The strap carries an identity card under a badge reel. The user opens it, passes its tail through the card's 13 x 3 mm slot, folds it back and closes it with a snap fastener.

It hangs on 1.5 mm wire through a brass eyelet: barrel 4.2 mm, rim 6.5 mm. The snap's cap is 9.4 mm across, on the front, with a stud shoulder of 3.0 mm through the strap. The socket sits on the tail; its barrel is 3.9 mm. Socket and washer are 9.4 mm across, and the metal stands 2.35 mm out of the tail's two faces together. Closed, the snap holds the two layers 2.5 mm apart.

A snagged card pulls with 30 N. The card needs at least 10 mm of free loop below the snap, and the user needs an end to peel. Indoor use; 20,000 a year.

Soft PVC film folds by hand thousands of times and can be cut flat on a steel-rule die, holes included.

The slot sets the section. At 11.5 mm the strap has 1.5 mm to spare in width, and 0.5 mm of film under 2.35 mm of metal makes 2.85 mm, which just passes the 3 mm slot. Film over 0.65 mm would jam.

From the eyelet, the snap is 15.5 mm down and the fold 33 mm down. That leaves about 12 mm of free loop below the cap for the card's edge. The tail runs 10 mm past the snap's centre, which gives fingers an end to peel, and stops short of the eyelet.

Holes are 4.2 mm for the eyelet, 3.1 for the stud and 3.9 for the socket. The eyelet's is the weakest place: 3.65 mm of film on each side, so 30 / (7.3 x 0.5) = 8.2 MPa in a snag. Film of this sort should bear that, but it will stretch, so it needs a test.

Corners are rounded to 1.3 mm.

The model, in OpenSCAD:

```openscad
// Strap.

$fn = 96;

FIT = 0.05;
RUN = 0.3;
STRAP_W = 11.5;
STRAP_END = 5.5;
STRAP_FOLD = 33;
STRAP_R = 1.3;
SNAP_Y = -15.5;
TAIL_END = -5.5;
STRAP_T = 0.5;
LOOP_GAP = 2.5;
FOLD_R = (LOOP_GAP + STRAP_T) / 2;
FOLD_Y = FOLD_R + STRAP_T / 2 - STRAP_FOLD;
TAIL_Z = -STRAP_T - LOOP_GAP;
BRASS_T = 0.3;
EYELET_BORE = 3.6;
STUD_D = 3;
THROAT_D = STUD_D + RUN;

EYELET_HOLE = EYELET_BORE + 2 * BRASS_T;
BARREL_HOLE = THROAT_D + 2 * BRASS_T;
STUD_HOLE = STUD_D + 2 * FIT;

fold_z = -STRAP_T / 2 - FOLD_R;
eps = 0.01;

function fold_arc(r, from, to) = [
    for (i = [0 : $fn / 2])
        let (a = from + (to - from) * i / ($fn / 2))
        [FOLD_Y + r * cos(a), fold_z + r * sin(a)]
];

module side_profile() {
    polygon(concat(
        [[STRAP_END, 0]],
        fold_arc(FOLD_R + STRAP_T / 2, 90, 270),
        [[TAIL_END, TAIL_Z - STRAP_T], [TAIL_END, TAIL_Z]],
        fold_arc(FOLD_R - STRAP_T / 2, 270, 90),
        [[STRAP_END, -STRAP_T]]
    ));
}

// Rounds both corners of the strap end at y, on the layer whose top is at z
module end_corners(y, z) {
    for (side = [0, 1])
        mirror([side, 0, 0])
            translate([STRAP_W / 2 - STRAP_R, y - STRAP_R, z - STRAP_T - eps])
                linear_extrude(STRAP_T + 2 * eps)
                    difference() {
                        square(STRAP_R + eps);
                        circle(r = STRAP_R);
                    }
}

module strap() {
    difference() {
        rotate([90, 0, 90])
            linear_extrude(STRAP_W, center = true)
                side_profile();

        end_corners(STRAP_END, 0);
        end_corners(TAIL_END, TAIL_Z);

        for (h = [[0, 0, EYELET_HOLE], [SNAP_Y, 0, STUD_HOLE], [SNAP_Y, TAIL_Z, BARREL_HOLE]])
            translate([0, h[0], h[1] - 2 * STRAP_T])
                cylinder(d = h[2], h = 2 * STRAP_T + eps);
    }
}

strap();
```
